This line takes the exhaust of a pair of coating reactors, with silane and fluorine residues at down to 1 Pa, from an isolation valve to the pump connection near the floor. With x outward from the machine's axis, y to the right and z up from the floor, it starts at the valve's 50 × 2 mm stainless stub at (911, 485, 720), which points level towards the end's axis, and it ends pointing down at (560, 230, 140) in a KF50 weld flange for the same tube. It passes over an electric cabinet with its top at z 655, which must roll out beneath it and whose rear edge lies 104 mm short of the end's axis, and it must clear a frame rail whose outer face is at x 511; 240 are needed a year.

The two ends ask for a level run, one right angle and a drop. I bend that from a single 50 × 2 tube of 304, over a mandrel so that the bend stays round. An elbow would add two welds inside the vacuum, and ledges where powder could gather.

- **Tube:** it matches the stub and the flange, so both ends are butt-welded with a smooth bore of 46. Air pressure hardly loads the wall: 0.101 × 50 / (2 × 2) = 1.3 MPa.
- **Bend:** radius 150, three diameters, which is gentle on both tube and gas. Its inner side clears the cabinet's rear edge by 28. At a radius of 230 it would touch.
- **Legs:** 434 level and 580 down, measured to the corner. The level leg runs 40 above the cabinet, which can roll out with the line in place, and the drop passes the rail with 24 to spare.

The line is passivated after bending.

The part in build123d (millimetres):

```python
"""Foreline. The origin is on the isolation valve's axis at the height of its stub, (1000, 550, 720) from the machine's axis and the floor; the axes are parallel to the brief's."""

import math
from build123d import *

CUT = Mode.SUBTRACT
LINE_WALL = 2
LINE_FOOT = 140
STACK_X = 1000
STACK_Y = 550
OUTLET_Z = 720
FORELINE_D = 50
FORELINE_FOOT, FORELINE_BEND = (560, 230, LINE_FOOT), 150
FORELINE_WAY = Vector(FORELINE_FOOT[0] - STACK_X, FORELINE_FOOT[1] - STACK_Y).normalized()
OUTLET_AT, OUTLET_REACH = Pos(STACK_X, STACK_Y, OUTLET_Z), 110


def pipe(points, d, wall, radius):
    """A tube, or a rod if wall is 0, bent through the points."""
    with BuildLine(mode=Mode.PRIVATE) as path:
        corners, start = [Vector(p) for p in points], Vector(points[0])
        for before, here, after in zip(corners, corners[1:], corners[2:]):
            back, ahead = (before - here).normalized(), (after - here).normalized()
            reach = radius / math.tan(math.radians(back.get_angle(ahead) / 2))
            Line(start, here + back * reach)
            start = here + ahead * reach
            TangentArc(here + back * reach, start, tangent=-back)
        Line(start, corners[-1])
    with BuildSketch(Plane(corners[0], z_dir=corners[1] - corners[0]), mode=Mode.PRIVATE) as section:
        Circle(d / 2)
        if wall:
            Circle(d / 2 - wall, mode=CUT)
    sweep(section.sketch, Wire(path.edges()))


def foreline_way():
    foot = Vector(FORELINE_FOOT) - OUTLET_AT.position
    return [FORELINE_WAY * OUTLET_REACH, (foot.X, foot.Y, 0), foot]


with BuildPart() as line:
    pipe(foreline_way(), FORELINE_D, LINE_WALL, FORELINE_BEND)

result = line.part
```
